Three axes of a robot's wrist use the same servo motor, and one design of pinion must serve all of them.

- Motor shaft: 9 mm, with a 3 mm key. Distances from the motor's flange: shoulder at 5 mm, shaft end at 29.5 mm. An M4 thread in the end takes a screw with a 12 mm washer.
- Mating wheels: module 1 with 56, 30 and 42 teeth, at centre distances of 39, 26 and 32 mm. Each wheel's teeth lie 20 to 29 mm from the flange.
- The pinion enters through a 26 mm hole when the motor is fitted.
- Torque 1.2 N m continuous, 3.2 N m peak, reversing, up to 6,000 rpm, in oil.
- The shop cannot grind teeth after hardening.
- 4,500 a year.

All three centre distances give the same answer: 2 x 39 - 56 = 22 teeth. The tip circle is 24 mm, which passes the 26 mm hole with 1 mm to spare all round.

At 3.2 N m the tooth force is 3.2/0.011 = 291 N. On 9 mm of shared face that bends the teeth at roughly 100 MPa, so strength is easy and wear at 6,000 rpm matters more. I turn and hob the pinion from 16MnCr5 and carburise it; only the fits are ground. Each tooth is 0.05 mm thinner than nominal, so that the quench's distortion cannot jam a mesh.

The teeth run from 19 to 30 mm, 1 mm past the wheels at each end. A 17 mm hub reaches back to the shaft's shoulder. The far end stands 0.5 mm beyond the shaft, so the washer clamps the pinion and not the shaft. The 1.4 mm deep keyway lies under a tooth, where the rim is thickest.

CAD program (FreeCAD, mm):

```python
"""Motor pinion."""

import math
import FreeCAD as App
import Part
from FreeCAD import Vector

LEAD_IN = 0.5
SHAFT, KEY, KEY_DEPTH = 9, 3, 1.4
MODULE = 1
PINION_TEETH = 22
BACKLASH = 0.05  # modules off each tooth
PINION_Z = (5, 19, 30)  # hub, teeth, end: from the motor's flange
HUB = 17
PRESSURE = math.radians(20)


def polar(radius, angle, z=0):
    return Vector(radius * math.cos(math.radians(angle)), radius * math.sin(math.radians(angle)), z)


def turned(profile):
    """Revolves corners (diameter, level) about the z axis."""
    corners = [Vector(d / 2, 0, z) for d, z in profile]
    face = Part.Face(Part.makePolygon(corners + corners[:1]))
    return face.revolve(Vector(0, 0, 0), Vector(0, 0, 1), 360)


def half_gap(module, count, r, backlash=BACKLASH):
    """Half the angle between two involute flanks, at the radius r."""
    pitch = module * count / 2

    def involute(r):
        a = math.acos(min(pitch * math.cos(PRESSURE) / r, 1))
        return math.tan(a) - a

    return math.degrees((math.pi / 2 + backlash) / count + involute(r) - involute(pitch))


def teeth(blank, module, count, span):
    """Cuts involute teeth in a blank, the first on +x."""
    pitch = module * count / 2
    base, root, tip = pitch * math.cos(PRESSURE), pitch - 1.25 * module, pitch + 1.2 * module
    foot = max(base, root + 0.3 * module)
    half_foot = half_gap(module, count, foot)
    half_tip = half_gap(module, count, tip)
    floor = half_foot - math.degrees(0.22 * module / root)
    z = span[0]
    edges = [Part.makeLine(polar(r, -a, z), polar(r, a, z)) for r, a in ((root, floor), (tip, half_tip))]
    for side in (1, -1):
        flank = [polar(r, side * half_gap(module, count, r), z) for r in (foot, pitch, tip)]
        knee = polar(root + 0.25 * module, side * (half_foot - math.degrees(0.02 * module / root)), z)
        edges += [
            Part.makeLine(polar(root, side * floor, z), knee),
            Part.makeLine(knee, flank[0]),
            Part.Arc(*flank).toShape(),
        ]
    profile = Part.Face(Part.Wire(Part.sortEdges(edges)[0]))
    gap = profile.extrude(Vector(0, 0, span[1] - span[0]))
    gaps = [gap.rotated(Vector(0, 0, 0), Vector(0, 0, 1), (i + 0.5) * 360 / count) for i in range(count)]
    return blank.cut(gaps)


bottom, shoulder, top = PINION_Z
tip_d = MODULE * (PINION_TEETH + 2)

outside = [
    (HUB - 2 * LEAD_IN, bottom),
    (HUB, bottom + LEAD_IN),
    (HUB, shoulder),
    (tip_d - 2 * LEAD_IN, shoulder),
    (tip_d, shoulder + LEAD_IN),
    (tip_d, top - LEAD_IN),
    (tip_d - 2 * LEAD_IN, top),
]
inside = [
    (SHAFT + 2 * LEAD_IN, bottom),
    (SHAFT, bottom + LEAD_IN),
    (SHAFT, top - LEAD_IN),
    (SHAFT + 2 * LEAD_IN, top),
]
gear = turned(outside + inside[::-1])
# The seam of the turned faces goes into a tooth gap and the keyway
gear = gear.rotated(Vector(0, 0, 0), Vector(0, 0, 1), 180 / PINION_TEETH)

# DIN 6885
keyway = Part.makeBox(SHAFT / 2 + KEY_DEPTH, KEY, top - bottom, Vector(0, -KEY / 2, bottom))
gear = gear.cut(keyway)

result = teeth(gear, MODULE, PINION_TEETH, (shoulder, top)).removeSplitter()
Part.show(result)
```
